Two side plates carry the shafts of a spring-driven switch mechanism. We want a post that ties them together and keeps them parallel, used at two places.

The plates are 4 mm thick, their inner faces are 68 mm apart, and each has a 6.6 mm hole at either place. Measured from the camshaft's axis, one post stands 40 mm in front and 39 mm below, the other 50 mm behind and 172 mm above. Cams with a radius of 49 mm turn between the plates, so watch the lower post.

The post takes the clamping force at its ends and the jolt of 12,000 closings. It must be possible to take either plate off by itself. The mechanism works indoors, lightly greased. At two per breaker that makes 6,000 a year.

The post's length sets the distance between the plates, so it is 68 mm long with square ends that butt against them. Each end has its own M6 thread, to suit the 6.6 mm holes; either plate then comes off while the post stays on the other.

The cams decide the diameter. The lower post's axis is √(40² + 39²) = 55.9 mm from the camshaft, which leaves 6.9 mm beyond the cams' 49 mm radius. A 12 mm post clears them by 0.9 mm; a 14 mm one would touch. Twelve still leaves 3 mm of steel round the thread and a shoulder wider than the plate's hole.

The threads are 10 mm deep, 1.7 times their diameter, and drilled 3 mm further for the tap's lead.

It is turned from free-cutting steel, since nearly all the work is facing, drilling and tapping. Zinc plating protects it.

The part in FreeCAD (millimetres):

```python
"""Frame spacer."""

import FreeCAD as App
import Part
from FreeCAD import Vector

PITCH = {3: 0.5, 4: 0.7, 5: 0.8, 6: 1, 8: 1.25}
PLATE_IN = 34
POST_THREAD = 10


def core_drill(thread):
    return round(thread - PITCH[thread] + 0.01, 1)


def blind_threads(thread, face, way, depth):
    """Tapped this deep, and drilled three pitches further."""
    start, direction = Vector(0, 0, face), Vector(0, 0, way)
    tapped = Part.makeCylinder(thread / 2, depth, start, direction)
    drilled = Part.makeCylinder(core_drill(thread) / 2, depth + 3 * PITCH[thread], start, direction)
    return tapped.fuse(drilled)


def spindle(d, length, edge=0.4):
    """A cylinder along z, with both ends chamfered."""
    rod = Part.makeCylinder(d / 2, length)
    return rod.makeChamfer(edge, [e for e in rod.Edges if isinstance(e.Curve, Part.Circle)])


length = 2 * PLATE_IN

post = spindle(12, length)
post = post.cut(blind_threads(6, 0, 1, POST_THREAD))
post = post.cut(blind_threads(6, length, -1, POST_THREAD))

result = post
Part.show(result)
```
